- Link of a parallelogram that keeps a robot's tool level; it joins a fixed bracket to a crank at the elbow.
- Datum: the lower pin, x toward the upper pin, which is 650 away.
- Ends: a cast steel eye on each pin, to be welded. Each has a socket Ø34.2, 5 deep, whose mouth is 42 from the pin. The eyes may be set at any angle about their pins.
- Obstacle: the lower arm's hub, radius 140, lies in the rod's plane. At the forward stop its centre is at x = 231, 150 to one side of the pin line. Leave at least 25 for fingers.
- Load: up to 10.9 kN, push or pull, when the arm runs into a stop; under 1 kN in work.
- Two M4 threads for hose clips, facing out from the robot's side, parallel to the pins.
- 400 a year.

A straight tube of 34 mm would need 17 + 140 = 157 beside the hub, and there are only 150. So the rod bows away from it.

Each end leaves its eye at 13° to the pin line and stays straight for 55, which seats it squarely in the socket. Between them runs one arc of about 1,046 mm radius. The bow is 47 at the middle and 43 beside the hub, where 35 mm of air remain.

The bow turns push into bending: 10.9 kN × 47.5 mm on a section modulus of 2,540 mm³ gives 204 MPa, and the direct load adds 29. With a 4 mm wall that makes 233 MPa. S235 would be at its yield point, so the tube is S355, rolled to shape.

The two M4 threads go through the wall on the side that faces out along the pins, square to the bow. That is the neutral line of the bending, so they cost little strength.

The part in build123d (millimetres):

```python
"""Rear rod. Bowed, so that it clears the shoulder when the arm leans forward."""

import math
from typing import NamedTuple
from build123d import *

LOWER_ARM = 650
DRAFT = 1.2
LEAD_IN = 0.8
FACE_MILL = 50
END_MILL = 19.05
PITCH = {3: 0.5, 4: 0.7, 5: 0.8, 6: 1.0, 8: 1.25, 10: 1.5, 12: 1.75, 16: 2.0}
ROD_D = 34
ROD_WALL = 4
ROD_SLOPE, ROD_STRAIGHT = 13, 55  # the bowed rod leaves each eye at this angle to its chord
REAR_ROD_SCREWS = (236, 452)
EYE_NECK = (42, 19.5)
EYE_SOCKET = 5


def polar(r, angle, centre=(0, 0)):
    return centre[0] + r * math.cos(math.radians(angle)), centre[1] + r * math.sin(math.radians(angle))


ROD_START = EYE_NECK[0] - EYE_SOCKET
ROD_BEND_R = (LOWER_ARM / 2 - (ROD_START + ROD_STRAIGHT) * math.cos(math.radians(ROD_SLOPE))) / math.sin(math.radians(ROD_SLOPE))


def corners_of(points):
    """The lines and arcs of a closed outline through corners (x, y) or (x, y, radius). Two radii that want a whole side share it."""
    spots, count = [Vector(p[0], p[1]) for p in points], len(points)
    sides = [spots[(k + 1) % count] - spots[k] for k in range(count)]
    halves = [math.radians((-sides[k - 1]).get_angle(sides[k])) / 2 for k in range(count)]
    runs = [(p[2] if len(p) > 2 else 0) / math.tan(half) for p, half in zip(points, halves)]
    for k, way in enumerate(sides):
        if (both := runs[k] + runs[(k + 1) % count]) > max(way.length - 0.5, 0):
            runs[k], runs[(k + 1) % count] = (run * way.length / both for run in (runs[k], runs[(k + 1) % count]))
    for k, (here, run, half) in enumerate(zip(spots, runs, halves)):
        back, on, radius = -sides[k - 1].normalized(), sides[k].normalized(), run * math.tan(half)
        if run:
            yield Edge.make_three_point_arc(here + back * run, here + (back + on).normalized() * (radius / math.sin(half) - radius), here + on * run)
        if (straight := sides[k].length - run - runs[(k + 1) % count]) > 1e-5:
            yield Edge.make_line(here + on * run, here + on * (run + straight))


def outline(points):
    """A sketch on XY through corners, each with its radius."""
    turn = sum(a[0] * b[1] - a[1] * b[0] for a, b in zip(points, points[1:] + points[:1]))
    return Face(Wire(list(corners_of(points if turn > 0 else points[::-1]))))


def oblong(x0, x1, y0, y1, radius=0):
    return [(x0, y0, radius), (x1, y0, radius), (x1, y1, radius), (x0, y1, radius)]


def centred(wide, high, radius=0, at=(0, 0)):
    return oblong(at[0] - wide / 2, at[0] + wide / 2, at[1] - high / 2, at[1] + high / 2, radius)


def slab(points, z0, z1, edges=(0, 0), parting=None, at=Location(), draft=DRAFT):
    """An outline carried from z0 to z1, with its bottom and top edges rounded; with a parting it tapers away from that height."""
    sketch = outline(points)
    with BuildPart() as body:
        if parting is None:
            extrude(Pos(0, 0, z0) * sketch, z1 - z0)
        else:
            level = min(max(parting, z0), z1)
            for end in (z0, z1):
                if end != level:
                    half = Solid.extrude_taper(Pos(0, 0, level) * sketch, (0, 0, abs(end - level)), draft)
                    add(half if end > level else half.mirror(Plane.XY.offset(level)))
        for index, radius in zip((0, -1), edges):
            if radius:
                fillet(body.faces().filter_by(Plane.XY).sort_by(Axis.Z)[index].edges(), radius)
    return at * body.part.solid()


def section(profile):
    """A sketch on XZ through (radius, z) corners, to revolve about Z."""
    return Plane.XZ * outline(profile)


def spun(profile, at=Location()):
    return at * Solid.revolve(section(profile), 360, Axis.Z)


def rod(d, z0, z1, at=Location()):
    return at * Solid.make_cylinder(d / 2, z1 - z0, Plane.XY.offset(z0))


class Cut(NamedTuple):
    """One machined feature. Its place is the middle of its mouth, with z pointing out of the metal."""
    kind: str  # face, pad, flank, pocket, bore, seat, sink, drill, ream or tap
    at: Location
    size: object  # a diameter; length and width of a face; length of a flank; length, width and corner radius of a pocket
    depth: float  # below the mouth; for a face or pad, the stock above it
    core: float = 0  # the diameter that is open already
    pitch: float = 0  # of a tap


def taps(places, d, depth, pitch=None):
    return [Cut("tap", at, d, depth, pitch=pitch or PITCH[d]) for at in places]


def tap_drill(d, pitch):
    return round(d - pitch + 0.001, 1)


def drilled_depth(cut):
    """How far the drill's full diameter goes."""
    return cut.depth + {"tap": 2 * cut.pitch, "ream": 1.5}.get(cut.kind, 0)


def cutter(cut):
    """The room that a feature takes out of its piece."""
    if cut.kind == "face":
        return slab(centred(*cut.size, FACE_MILL / 2), 0, cut.depth, at=cut.at)
    if cut.kind == "flank":
        return slab(centred(cut.size + END_MILL, END_MILL, END_MILL / 2, (0, END_MILL / 2)), -cut.depth, 1, at=cut.at)
    if cut.kind == "pocket":
        return slab(centred(*cut.size), -cut.depth, 1, at=cut.at)
    r = cut.size / 2
    if cut.kind == "pad":
        return spun(oblong(cut.core / 2, r, 0, cut.depth), cut.at)
    if cut.kind in ("bore", "sink"):
        return rod(cut.size, -cut.depth, 0, cut.at)
    if cut.kind == "seat":
        return spun([(0, 0), (0, -cut.depth), (r, -cut.depth), (r, -LEAD_IN), (r + LEAD_IN, 0)], cut.at)
    small, deep = {"tap": lambda: tap_drill(cut.size, cut.pitch) / 2, "ream": lambda: r - 0.1, "drill": lambda: r}[cut.kind](), drilled_depth(cut)
    step = [(small, -deep), (small, -cut.depth)] if small < r else []
    return spun([(0, 0.9), (0, -deep - small * math.tan(math.radians(20))), *step, (r, -cut.depth), (r, 0.9)], cut.at)


def machine(cuts):
    """Takes the features out of the piece in hand: faces first, then bores, then holes."""
    for kinds in (("face",), ("pad", "flank"), ("pocket", "bore", "sink"), ("seat",), ("drill", "ream", "tap")):
        if tools := [cutter(cut) for cut in cuts if cut.kind in kinds]:
            add(tools, mode=Mode.SUBTRACT)


def rear_rod_holes():
    crown = (ROD_START + ROD_STRAIGHT) * math.sin(math.radians(ROD_SLOPE)) - ROD_BEND_R * math.cos(math.radians(ROD_SLOPE))
    return taps([Pos(x, crown + math.sqrt(ROD_BEND_R**2 - (x - LOWER_ARM / 2) ** 2), ROD_D / 2) for x in REAR_ROD_SCREWS], 4, 7)


start, bend = polar(ROD_START, ROD_SLOPE), polar(ROD_START + ROD_STRAIGHT, ROD_SLOPE)
with BuildPart() as tube:
    with BuildLine() as path:
        lead = Line(start, bend)
        bow = TangentArc(bend, (LOWER_ARM - bend[0], bend[1]), tangent=lead % 1)
        Line(bow @ 1, (LOWER_ARM - start[0], start[1]))
    with BuildSketch(Plane(lead @ 0, z_dir=lead % 0)):
        Circle(ROD_D / 2)
        Circle(ROD_D / 2 - ROD_WALL, mode=Mode.SUBTRACT)
    sweep(path=path.wire())
    machine(rear_rod_holes())

result = tube.part
```
